- Job: hold the end of a strut that joins the two wings of a drone, and pass a signal lead from wing to strut.
- Datum: the seat face on the wing's fitting, and the strut's axis, square to it.
- Wing fitting: a bonded pocket 34.4 mm across ends at the seat. A 26.2 mm bore goes on below it. A key 3.8 mm wide stands in that bore on one side, 6.5 to 10.5 mm below the seat. Opposite, the lead enters by an 11.4 mm hole centred 8.5 mm below the seat.
- Strut: 30 mm tube with 1 mm wall, its end 14 mm above the seat. An M4 bolt crosses it 14 mm from that end, square to the key's direction.
- A connector of 16 × 9.5 × 4.5 mm hangs 12 mm out of the strut, its corner 10.6 mm off the axis. Spare lead is stowed round it.
- Load: 19 N m at the seat when the aircraft is carried by one wing.
- Outdoors; 240 a year.

Everything here is round about one axis except two slots and a bolt hole, so the socket is turned from 6061-T6 bar, cross-drilled, slotted and painted. Paint stays off the bonded faces and out of the bores: the glue must grip metal, and the strut has only 0.1 mm of room all round.

Above the seat it is 34 mm across and 40 mm long. The 30.2 mm bore holds 26 mm of strut, with a wall of 1.9 mm and a chamfer at the mouth. The strut stands on a step 14 mm up. Below the step a 27 mm chamber takes the spare lead.

A 26 mm spigot reaches 15 mm into the wing's fitting. Its 22 mm bore clears the connector's corner. At the seat the spigot has 841 mm³ of section modulus, so 19 N m gives 23 MPa.

A slot 12 mm wide lets the lead in from the wing, and a 4 mm slot opposite takes the key. The bolt hole is drilled square to both, so the key turns the hole to its right place when the socket is bonded. Put in half a turn wrong, though, the socket takes the key in its 12 mm slot, and the hole can be 19° out. So it is tried dry first: the right way round, it hardly turns on the key.

CAD program (FreeCAD, mm):

```python
"""Strut socket."""

import FreeCAD as App
import Part
from FreeCAD import Vector

STRUT_D = 30
SOCKET_D, SOCKET_LENGTH, SOCKET_FLOOR, SOCKET_BOLT, BOLT_HOLE = 34, 40, 14, 28, 4.5
SPIGOT_D, SPIGOT_LENGTH, SPIGOT_BORE, PLUG_ROOM = 26, 15, 22, (27, 3)
HARNESS_SLOT = (12, 12.5)
KEY_SLOT = (4, 10)
FAR = 100
SOCKET_PROFILE = ((SPIGOT_BORE / 2, -SPIGOT_LENGTH), (SPIGOT_D / 2 - 0.5, -SPIGOT_LENGTH), (SPIGOT_D / 2, 0.5 - SPIGOT_LENGTH), (SPIGOT_D / 2, 0), (SOCKET_D / 2, 0),
                  (SOCKET_D / 2, SOCKET_LENGTH - 0.5), (SOCKET_D / 2 - 0.5, SOCKET_LENGTH), (STRUT_D / 2 + 0.7, SOCKET_LENGTH), (STRUT_D / 2 + 0.1, SOCKET_LENGTH - 0.6),
                  (STRUT_D / 2 + 0.1, SOCKET_FLOOR), (PLUG_ROOM[0] / 2, SOCKET_FLOOR), (PLUG_ROOM[0] / 2, PLUG_ROOM[1]), (SPIGOT_BORE / 2, PLUG_ROOM[1]))

points = [Vector(r, 0, z) for r, z in SOCKET_PROFILE]
profile = Part.Face(Part.makePolygon(points + points[:1]))
socket = profile.revolve(Vector(0, 0, 0), Vector(0, 0, 1), 360)
socket = socket.cut(Part.makeCylinder(BOLT_HOLE / 2, FAR, Vector(0, FAR / 2, SOCKET_BOLT), Vector(0, -1, 0)))

# the lead's way in at +x, the slot for the fitting's key at -x
for (width, depth), x in ((HARNESS_SLOT, 0), (KEY_SLOT, -SPIGOT_D)):
    socket = socket.cut(Part.makeBox(SPIGOT_D, width, depth, Vector(x, -width / 2, -SPIGOT_LENGTH)))

result = socket
Part.show(result)
```
